Two straps hold a robot's 1.4 kg battery down on its cradle; a hard fall stops the robot at about 50 g, so allow 340 N upward on each. The pack is 165 mm long, 65 mm wide and 58 mm high, lies on a 3 mm foam pad with another on top, and the two pads together should be squeezed by 1 mm. M4 studs stand up through the cradle 99 mm either side of the pack's middle, in two rows 42 mm apart, and between the straps a power plug 21.2 mm wide, centred on the pack, must be pulled out endways; the yearly need is 200.

A rigid hat section sets the foam's squeeze by its own height, with no tension to adjust. Inside it is 63 mm high: 58 for the pack and 6 for the pads, less 1. It is 166 mm long inside, 1 mm more than the pack.

The top is a beam with stiff corners: 340 N × 166/12 is 4.7 N m. In 5052, 18 mm wide and 3 mm thick, that gives about 175 MPa, just under yield at 190. A 2 mm strap would see more than twice as much and stay bent.

The width follows from the plug. With the straps 42 mm apart, 20.8 mm is the most that clears it; 18 mm leaves 1.4 mm on each side. The piece is laser cut and bent four times, with a 4.5 mm hole in each foot for its stud.

The model, in CadQuery:

```python
"""Battery strap."""

import cadquery as cq

SIDES = (-1, 1)
CLEAR = {3: 3.4, 4: 4.5, 5: 5.5, 6: 6.6}  # ISO 273 medium clearance holes
BATTERY_SIZE = (65, 165, 58)
PAD = 3
PAD_SQUEEZE = 1
CRADLE_L = 216
STRAP_T = 3
STRAP_W = 18
STRAP_HOLES = 198
STRAP_SPAN, STRAP_H = BATTERY_SIZE[1] + 1, BATTERY_SIZE[2] + 2 * PAD - PAD_SQUEEZE
STRAP_PATH = [(-CRADLE_L / 2, 0), (-STRAP_SPAN / 2, 0), (-STRAP_SPAN / 2, STRAP_H), (STRAP_SPAN / 2, STRAP_H), (STRAP_SPAN / 2, 0), (CRADLE_L / 2, 0)]

# Upper and outer side of the sheet
BACK_X, BACK_H = STRAP_SPAN / 2 + STRAP_T, STRAP_H + STRAP_T
STRAP_BACK = [(-CRADLE_L / 2, STRAP_T), (-BACK_X, STRAP_T), (-BACK_X, BACK_H), (BACK_X, BACK_H), (BACK_X, STRAP_T), (CRADLE_L / 2, STRAP_T)]

strap = (
    cq.Workplane("XZ")
    .polyline(STRAP_PATH + STRAP_BACK[::-1])
    .close()
    .extrude(STRAP_W / 2, both=True)
)

# Bends: inside radius STRAP_T, outside radius one thickness more
for s in SIDES:
    for x, z, radius in [
        (STRAP_SPAN / 2, 0, 2 * STRAP_T),
        (BACK_X, STRAP_T, STRAP_T),
        (BACK_X, BACK_H, 2 * STRAP_T),
        (STRAP_SPAN / 2, STRAP_H, STRAP_T),
    ]:
        strap = strap.edges("|Y").edges(cq.NearestToPointSelector((s * x, 0, z))).fillet(radius)

holes = (
    cq.Workplane("XY")
    .pushPoints([(s * STRAP_HOLES / 2, 0) for s in SIDES])
    .circle(CLEAR[4] / 2)
    .extrude(STRAP_T)
)

result = strap.cut(holes)
```
